Five nylon lines, each 0.7 mm thick, are clamped in the pull knob of a small gripper. This piece sits in their loop and jams them against the knob's pocket.

Heights are from the knob's foot.
- The pocket is open from below and 3.9 mm wide across the band of lines, which is 3.5 mm wide.
- Front to back it narrows from 3.16 mm at the foot to 1.99 mm at 4.15 mm up, then runs straight to a roof at 6.24 mm.
- From 4.15 mm up to the roof it is open to the front by a slot of the same 3.9 mm width, where the lines come in and their tails leave.
- The lines come down the front, pass under the piece, rise behind it and leave forward over its top. None may stand out below the foot.
- A pull of up to 27 N must tighten the grip, with some travel in reserve.
- It must come out again for resetting until it is glued.
- Indoors, 10 a year.

A wedge that the lines lift into the narrowing pocket does the clamping. The pocket's sides lean in by 8° each, and the plug takes the same taper, so the lines are squeezed evenly along both flanks. Nylon on plastic has a friction of about 0.2, an angle of 11°. At 8° the wedge therefore stays put when the pull is released. Until it is glued, it can be levered down and out again through the slot over its nose.

The thick end is a half-round of 0.8 mm radius, which the lines can turn round without a sharp edge. With its centre 1.9 mm up, the gap at each flank is 0.5 mm for a 0.7 mm line, and the loop's underside stays 0.4 mm inside the foot. The nose, 2.6 mm higher, has a radius of 0.44 mm. That leaves room for the lines over it and 0.6 mm of travel.

Its width of 3.7 mm covers the whole band and clears the pocket by 0.1 mm on each side. It's a solid PLA filament print, laid on its side so that the nozzle draws the taper and both round ends.

The part in build123d (millimetres):

```python
"""Knob plug. The wedge in the bight of the five cables; their pull draws it tighter. Its origin is the middle of its thick end."""

import math
from collections import namedtuple
from build123d import *

REAR_ANGLE, REAR_ROOT, REAR_START = 44, 15.5, 2
SIDE_ANGLE, SIDE_ROOT = 117, 18
FRONT_ANGLE, FRONT_ROOT = 180, 19
GLUE_LINE = 0.1  # on each side of the plug
FIT = 0.2  # on each side of what drops in
CABLE_D = 0.7
SIDE_BEND = 3
REAR_BEND = 4
PLUG_RADIUS = 0.8  # of its thick end
PLUG_LENGTH = 2.6  # between the middles of its round ends
PLUG_TAPER = 8  # degrees a side, under the angle of friction
Finger = namedtuple("Finger", "start angle root bend lane")
FINGERS = [
    Finger(REAR_START, REAR_ANGLE, REAR_ROOT, REAR_BEND, 2 * CABLE_D),
    Finger(0, SIDE_ANGLE, SIDE_ROOT, SIDE_BEND, CABLE_D),
    Finger(0, FRONT_ANGLE, FRONT_ROOT, None, 0),
    Finger(0, -SIDE_ANGLE, SIDE_ROOT, SIDE_BEND, -CABLE_D),
    Finger(REAR_START, -REAR_ANGLE, REAR_ROOT, REAR_BEND, -2 * CABLE_D),
]
BAND_WIDTH = len(FINGERS) * CABLE_D
TAPER = math.radians(PLUG_TAPER)
PLUG_NOSE = PLUG_RADIUS - PLUG_LENGTH * math.sin(TAPER)

with BuildPart() as plug:
    with BuildSketch(Plane.XZ):
        Circle(PLUG_RADIUS)
        with Locations((0, PLUG_LENGTH)):
            Circle(PLUG_NOSE)
        with Locations((0, PLUG_RADIUS * math.sin(TAPER))):
            Trapezoid(2 * PLUG_RADIUS * math.cos(TAPER), PLUG_LENGTH * math.cos(TAPER) ** 2, 90 - PLUG_TAPER,
                      align=(Align.CENTER, Align.MIN))
    extrude(amount=BAND_WIDTH / 2 + FIT - GLUE_LINE, both=True)

result = plug.part
```
